Firefighters start and check the robot at a small panel on its side, often with gloves on. This part is the face plate that holds the controls. Thirty a year.

It covers a plastic housing whose open face is 268 × 166 mm with 6 mm corners, leaning back 21° from upright. The housing has four corner bosses for 2.9 mm tapping screws, 125 mm to each side of the centre and 71 mm above and below it.

The plate carries:
- eight toggle switches with M12 necks, 19 mm across in front;
- a display with an 84 × 50 mm front and a 76 × 42 mm body, stuck on from outside;
- an emergency stop for a standard 22 mm hole, with a 54 mm collar.

The stop must be easy to hit without touching anything else. It will be struck hard, in rain.

Everything hangs on one flat plate, so it is laser cut from 2 mm aluminium 5052, which resists rain and is stiff enough over this span for a blow on the stop button. The outline matches the housing, 268 × 166 mm with 6 mm corners, and four 3.4 mm holes take its screws.

The emergency stop gets the lower right corner, in a 22.3 mm hole. Its collar stays 26 mm from the display above and over 20 mm from the nearest switch, so a gloved hand can strike it alone.

The display sits above it in a 76.3 × 42.3 mm window. Its front overlaps the edge by almost 4 mm all round, and there it is stuck down.

Seven toggles stand on the left in three rows, 36 mm apart sideways and 50 mm in height, which leaves 17 mm between neighbours. The eighth stands alone near the middle. Their holes are 12.2 mm.

The part in CadQuery (millimetres):

```python
"""Control panel."""

import cadquery as cq

SIDES = (-1, 1)
CLEAR = {3: 3.4, 5: 5.5, 6: 6.6, 8: 9, 10: 11, 12: 13.5, 16: 17.5}  # ISO 273, medium
PANEL_W = 268
PANEL_H = 166
PANEL_T = 2
PANEL_SWITCHES = [(-98, 50), (-62, 50), (-26, 50), (-98, 0), (-62, 0), (-98, -50), (-62, -50), (25, -38)]
PANEL_DISPLAY, PANEL_STOP, DISPLAY_W, DISPLAY_H = (68, 36), (85, -42), 84, 50
PANEL_SCREWS = [(i * (PANEL_W / 2 - 9), j * (PANEL_H / 2 - 12)) for i in SIDES for j in SIDES]


def holes(points, d):
    """Round holes through the panel."""
    return cq.Workplane("XY").pushPoints(points).circle(d / 2).extrude(PANEL_T)


display = (
    cq.Workplane("XY")
    .center(*PANEL_DISPLAY)
    .rect(DISPLAY_W - 7.7, DISPLAY_H - 7.7)
    .extrude(PANEL_T)
    .edges("|Z")
    .fillet(1)
)

panel = (
    cq.Workplane("XY")
    .rect(PANEL_W, PANEL_H)
    .extrude(PANEL_T)
    .edges("|Z")
    .fillet(6)
    .cut(holes(PANEL_SCREWS, CLEAR[3]))
    .cut(holes(PANEL_SWITCHES, 12.2))
    .cut(holes([PANEL_STOP], 22.3))  # IEC 60947-5-1, 22 mm
    .cut(display)
)

result = panel
```
